We need a cover for the cable side of a robot's upper arm. Datum: the shoulder axis, z along the arm, x forward, y out from the arm's middle plane.

The casting's flat seat lies at y = 73 and ends in a step at z = 189. In side view the whole arm spans x = −103 to 19 at z = 190, −95 to 41 at 300 and −63 to 58 at 396, and closes at z = 427. The cover should carry on that shape. M4 threads, 10 mm deep, are at (x, z) = (−49, 396), (51, 383), (−80, 306), (14, 274), (−91, 217) and (−10, 207). The second and fifth have seats 6.9 mm wide and 1.5 deep round them.

Cables and a connector stand up to 24 mm off the seat. Foam 1.5 mm thick, squeezed to 1 mm, seals the rim to IP54. Along the step lies a foam strip 2 mm thick, squeezed to 1.2 mm. People brush against the cover; it carries nothing else. 200 a year.

The form is a shallow curved shell that people see and touch, the same 200 times a year, so it is moulded in PC-ABS and painted. The wall is 3 mm.

The crown lies 101 mm from the middle plane. Less the wall, that leaves 25 mm over the seat, 1 mm more than the cables need.

The rim stops 1 mm off the casting, where the foam lies. Under each screw a foot 1 mm high stands on the metal, so the screw clamps solid and can't crush the foam. Two feet go on as pegs of 6.6 mm into the 6.9 mm seats, the pair furthest apart, and locate the cover.

The fourth and sixth screws stand on posts of their own, inside the rim's foam. Water in their wells can pass the screw, and a bare foot on metal wouldn't assure IP54 there. So each of these two feet has a ring of the same foam round it, 8.2 mm inside and 11 mm outside, stuck to the post before the cover is fitted.

The screw heads sit in drafted wells on 6 mm of plastic, 5 mm above the rim and 1 mm of foot. The first, second, third and fifth lie so near the flank that the outer walls of round wells would run out to a feather edge where people touch the cover; all but the third's would be about 1 mm thick or less from the start. So these four open outward through the flank at their full width of 7.8 mm. The cap screws' heads in the second and fifth stand up to about 1 mm out of the flank there; their top edges are rounded or chamfered. At the step the lower edge keeps 1.2 mm of gap for a foam strip. A hollow facet crosses the lower front corner; the wall follows it inside at the same thickness.

The model, in FreeCAD:

```python
"""Near arm cover, on the arm's right as x points forward. Here y runs to the left, so the seat at the brief's y = 73 lies at y = -73."""

import math
import FreeCAD as App
import Part
from FreeCAD import Vector

SHELL = 3
DRAFT = 1.5
MOULD_DRAFT = 1
SCREW = 4
WELL = 7.8
GASKET = 1
STRIP_GAP = 1.2
COVER_PEG = 6.6
PEG_HIGH = 1.2
CLEAR = 4.5
ARM_LINE = [(0, -72), (-48, -57), (-75, -18), (-87, 30), (-94, 70), (-100, 125), (-103, 190), (-102, 250), (-95, 300), (-80, 355), (-63, 396), (-40, 418), (-8, 427),
            (23, 424), (50, 408), (63, 380), (60, 345), (43, 305), (27, 262), (19, 215), (19, 175), (26, 135), (35, 100), (49, 62), (66, 25), (70, -13), (50, -55)]
ARM_WIDTH = [(-75, 45, 4.5), (0, 45, 4.5), (85, 45, 4), (122, 53, 3.6), (162, 77, 3.6), (198, 97, 4), (230, 101, 4.4), (300, 101, 4.8), (435, 101, 5)]
SEAT, SEAM = 73, 189
ARM_SCREWS = [(-49, 396), (51, 383), (-80, 306), (14, 274), (-91, 217), (-10, 207)]
COVER_GRIP, BOSS = 5, 3.2  # under a cover screw's head; by how much a boss is wider than its well
SCOOP = ((-31, 94, 190), (12, 97, 277), 24, 150)  # the hollow facet on the arm cover: its edge, slope and radius


def last_before(values, s):
    """The index of the last of some rising values that is not beyond s."""
    return sum(value <= s for value in values) - 1


def running(steps):
    """The running total of some steps, from 0."""
    run = [0]
    for step in steps:
        run.append(run[-1] + step)
    return run


def blend(table, s):
    """The values at s on smooth curves that pass through a table's rows and never overshoot them."""
    k = min(max(last_before([row[0] for row in table], s), 0), len(table) - 2)
    rates = [[(v - u) / (b[0] - a[0]) for u, v in zip(a[1:], b[1:])] for a, b in zip(table, table[1:])]
    slopes = [rates[0], *([2 * p * q / (p + q) if p * q > 0 else 0 for p, q in zip(a, b)] for a, b in zip(rates, rates[1:])), rates[-1]]
    h = table[k + 1][0] - table[k][0]
    t = min(max((s - table[k][0]) / h, 0), 1)
    return [(1 + 2 * t) * (1 - t) ** 2 * a + t * (1 - t) ** 2 * h * p + t * t * (3 - 2 * t) * b + t * t * (t - 1) * h * q
            for a, b, p, q in zip(table[k][1:], table[k + 1][1:], slopes[k], slopes[k + 1])]


def spline(points, start, end):
    """A cubic spline that passes the points at the parameters 0, 1, 2..., with these derivatives at its ends."""
    n = len(points) - 1
    factors, parts = [0.0], [start]
    for i in range(1, n):
        factors.append(1 / (4 - factors[-1]))
        parts.append(((points[i + 1] - points[i - 1]) * 3 - parts[-1]) * factors[-1])
    slopes = [end]
    for factor, part in zip(factors[::-1], parts[::-1]):
        slopes.append(part - slopes[-1] * factor)
    slopes = slopes[::-1]
    after = [p + m / 3 for p, m in zip(points, slopes)]
    before = [p - m / 3 for p, m in zip(points, slopes)]
    poles = [points[0], after[0], *(after[i] * 2 - before[i + 1] for i in range(1, n)), before[n], points[n]]
    curve = Part.BSplineCurve()
    curve.buildFromPolesMultsKnots(poles, [4] + [1] * (n - 1) + [4], [float(k) for k in range(n + 1)], False, 3)
    return curve.toShape()


def section(s, a0, a1, half, n, end, spans=14):
    """A link's section at z = s: a0 to a1 across, half to each side of the parting, with draft. n: 2 an ellipse, 5 nearly square. end: 0 to 1, how far into a rounded end it lies."""
    mid, wide, high = (a0 + a1) / 2, (a1 - a0) / 2, half * (1 - end ** n) ** (1 / n)
    lean, edges = min(math.tan(math.radians(DRAFT)) * high, 0.3 * wide), []
    rise = [math.sin(k * math.pi / 400) ** (2 / n) for k in range(201)]
    quarter = [((wide - lean * r) * math.sqrt(max((1 - (r * high / half) ** n) ** (2 / n) - end * end, 0) / (1 - end * end)), high * r) for r in rise]
    outline = quarter + [(-a, h) for a, h in quarter[-2::-1]]
    for way in (1, -1):
        fine = [Vector(mid + a, way * h, s) for a, h in outline]
        run = running((b - a).Length for a, b in zip(fine, fine[1:]))
        points = [fine[0]]
        for k in range(1, spans):
            d = run[-1] * k / spans
            i = last_before(run, d)
            points.append(fine[i] + (fine[i + 1] - fine[i]) * ((d - run[i]) / (run[i + 1] - run[i])))
        points.append(fine[-1])
        ways = [Vector(-lean, turn * way * high, 0).normalize() * (run[-1] / spans) for turn in (1, -1)]
        edges.append(spline(points, *ways))
    return Part.Wire(edges)


def inset(outline, by, count):
    """Points at even steps round a smooth closed outline, moved inward."""
    curve = Part.BSplineCurve()
    curve.interpolate([Vector(a, b, 0) for a, b in outline], PeriodicFlag=True)
    edge = curve.toShape()
    hand = math.copysign(1, sum(a[0] * b[1] - a[1] * b[0] for a, b in zip(outline, outline[1:] + outline[:1])))
    length = edge.Length
    params = [edge.getParameterByLength(length * k / count) for k in range(count)]
    spots = [(edge.valueAt(u), edge.tangentAt(u)) for u in params]
    return [(p.x - hand * by * t.y, p.y + hand * by * t.x) for p, t in spots]


def pillow(outline, widths, ends, wall=0.0, step=18):
    """A smooth link with this side outline (along, across), rounded off over the depths of its two ends; with wall, the room inside it."""
    rim = inset(outline, wall, 600)
    first, last = min(p[0] for p in rim), max(p[0] for p in rim)

    def row(turn):
        s = first + 0.4 + (last - first - 0.8) * (1 - math.cos(turn)) / 2
        across = [p[1] + (q[1] - p[1]) * (s - p[0]) / (q[0] - p[0]) for p, q in zip(rim, rim[1:] + rim[:1]) if (p[0] < s) != (q[0] < s)]
        half, n = blend(widths, s)
        flare = math.hypot(1, (blend(widths, s + 2)[0] - blend(widths, s - 2)[0]) / 4)
        return s, min(across), max(across), half - wall * flare, n, max(0, 1 - (s - first) / (ends[0] - wall), 1 - (last - s) / (ends[1] - wall))

    rows = [row(math.pi * k / 400) for k in range(401)]
    run = running(math.hypot(b[0] - a[0], b[2] - a[2]) for a, b in zip(rows, rows[1:]))
    count = round(run[-1] / step)
    picked = [rows[last_before(run, run[-1] * k / count)] for k in range(count)] + [rows[-1]]
    return Part.makeLoft([section(*values) for values in picked], True, False, False, 8)


def arm_skin(wall=0.0):
    return pillow([(z, x) for x, z in ARM_LINE], ARM_WIDTH, (72, 64), wall)


def on_side(spots, y):
    """Placements at these spots whose z points out of the arm's near side."""
    return [App.Placement(Vector(x, -y, z), App.Rotation(Vector(1, 0, 0), 90)) for x, z in spots]


def rod(place, d, z0, z1):
    return Part.makeCylinder(d / 2, z1 - z0, Vector(0, 0, z0)).transformed(place.toMatrix())


def cone(place, r0, r1, z0, z1):
    return Part.makeCone(r0, r1, z1 - z0, Vector(0, 0, z0)).transformed(place.toMatrix())


def tapered(place, d, z0, z1):
    """A round boss of diameter d at z0, drafted down towards z1."""
    return cone(place, d / 2 - (z0 - z1) * math.tan(math.radians(DRAFT)), d / 2, z1, z0)


def rounded(x0, x1, half, corner, z):
    """A rectangle with round corners, half to each side of the x axis."""
    corners = [(x1 - corner, half - corner, 0), (x0 + corner, half - corner, 90), (x0 + corner, corner - half, 180), (x1 - corner, corner - half, 270)]
    arcs = [Part.makeCircle(corner, Vector(x, y, z), Vector(0, 0, 1), turn, turn + 90) for x, y, turn in corners]
    edges = []
    for a, b in zip(arcs, arcs[1:] + arcs[:1]):
        edges += [a, Part.makeLine(a.valueAt(a.LastParameter), b.valueAt(b.FirstParameter))]
    return Part.Wire(edges)


def one(shape):
    """The main solid of a boolean's result."""
    return max(shape.Solids, key=lambda solid: len(solid.Faces))


def pegged(spots):
    """The two screws at which a cover is located: those that lie furthest apart."""
    return max(((p, q) for p in spots for q in spots), key=lambda pair: math.dist(*pair))


def above(y, start, lean=0.0):
    """All that lies outside the plane y on the near side and beyond start along the link; lean drafts the step."""
    profile = [(start, y), (600, y), (600, 150), (start - (150 - y) * math.tan(math.radians(lean)), 150), (start, y)]
    return Part.Face(Part.makePolygon([Vector(-200, -out, s) for s, out in profile])).extrude(Vector(400, 0, 0))


def bosses(spots, d, y0):
    """Screw lugs that run out from these spots into the nearest wall of the arm's outline."""
    rim, lugs, high = inset(ARM_LINE, 0, 120), [], 60
    grow = high * math.tan(math.radians(MOULD_DRAFT))
    for (x, z), place in zip(spots, on_side(spots, y0)):
        wall = min(rim, key=lambda p: math.dist(p, (x, z)))
        turn = math.degrees(math.atan2(wall[1] - z, wall[0] - x))
        place = place * App.Placement(Vector(), App.Rotation(Vector(0, 0, 1), turn))
        foot = rounded(-d / 2, 40 - d / 2, d / 2, d / 2 - 0.5, 0)
        top = rounded(-d / 2 - grow, 40 - d / 2 + grow, d / 2 + grow, d / 2 - 0.5 + grow, high)
        lugs.append(Part.makeLoft([foot, top], True, True).transformed(place.toMatrix()))
    return lugs


def screw_wells(spots, rim):
    """Clearance holes through a cover's bosses, and the drafted wells in which the heads sit."""
    well, deep = WELL / 2, 45
    places = on_side(spots, rim)
    holes = [rod(place, CLEAR, -3, COVER_GRIP + 1) for place in places]
    return holes + [cone(place, well, well + deep * math.tan(math.radians(MOULD_DRAFT)), COVER_GRIP, COVER_GRIP + deep) for place in places]


def open_wells(spots, rim):
    """In a steep flank a well opens outward, and leaves no feather edge."""
    return [rod(place, CLEAR, -3, COVER_GRIP + 1) for place in on_side(spots, rim)] + bosses(spots, WELL, rim + COVER_GRIP)


def cover_bosses(spots, rim):
    """A boss near the wall runs into it; one further off stands free."""
    across, edge = WELL + BOSS, inset(ARM_LINE, 0, 120)
    free = [spot for spot in spots if min(math.dist(spot, p) for p in edge) > across + 4]
    posts = [cone(place, across / 2, across / 2 + 0.8, 0, 60) for place in on_side(free, rim - 5)]
    return bosses([spot for spot in spots if spot not in free], across, rim - 5) + posts


def footed(outside, spots, rim):
    """A foot under each boss stands on the casting, so that the screw clamps solid and the gasket is squeezed by a third; two have pegs that enter it."""
    feet = [tapered(place, 2 * SCREW + 0.2, 0.3, -GASKET) for place in on_side(spots, rim)]
    pegs = [tapered(place, COVER_PEG, 0.1 - GASKET, -GASKET - PEG_HIGH) for place in on_side(pegged(spots), rim)]
    return one(outside.fuse(feet + pegs))


def scoop(sunk=0.0):
    """A hollow facet across the arm cover's lower front corner."""
    (x0, y0, z0), (x1, y1, z1), slope, radius = SCOOP
    along = Vector(x1 - x0, y0 - y1, z1 - z0).normalize()
    across = Vector(along.z, 0, -along.x).normalize()
    normal = across * math.sin(math.radians(slope)) + Vector(0, -1, 0) * math.cos(math.radians(slope))
    return Part.makeCylinder(radius + sunk, 260, Vector(x0, -y0, z0) + normal * radius - along * 40, along)


def make_arm_cover():
    rim, spots = SEAT + GASKET, ARM_SCREWS
    outside = footed(one(arm_skin().common(above(rim, SEAM + STRIP_GAP, -MOULD_DRAFT / 2))), spots, rim)
    room = one(arm_skin(SHELL).common(above(rim - 2, SEAM - 2)))
    room = one(room.cut([scoop(SHELL)] + cover_bosses(spots, rim)))
    posts = spots[3::2]  # inside the rim's foam: their wells stay round, and a foam ring goes round each foot
    wells = open_wells([spot for spot in spots if spot not in posts], rim) + screw_wells(posts, rim)
    return one(outside.cut(scoop())).cut(room).cut(wells)


result = make_arm_cover()
Part.show(result)
```
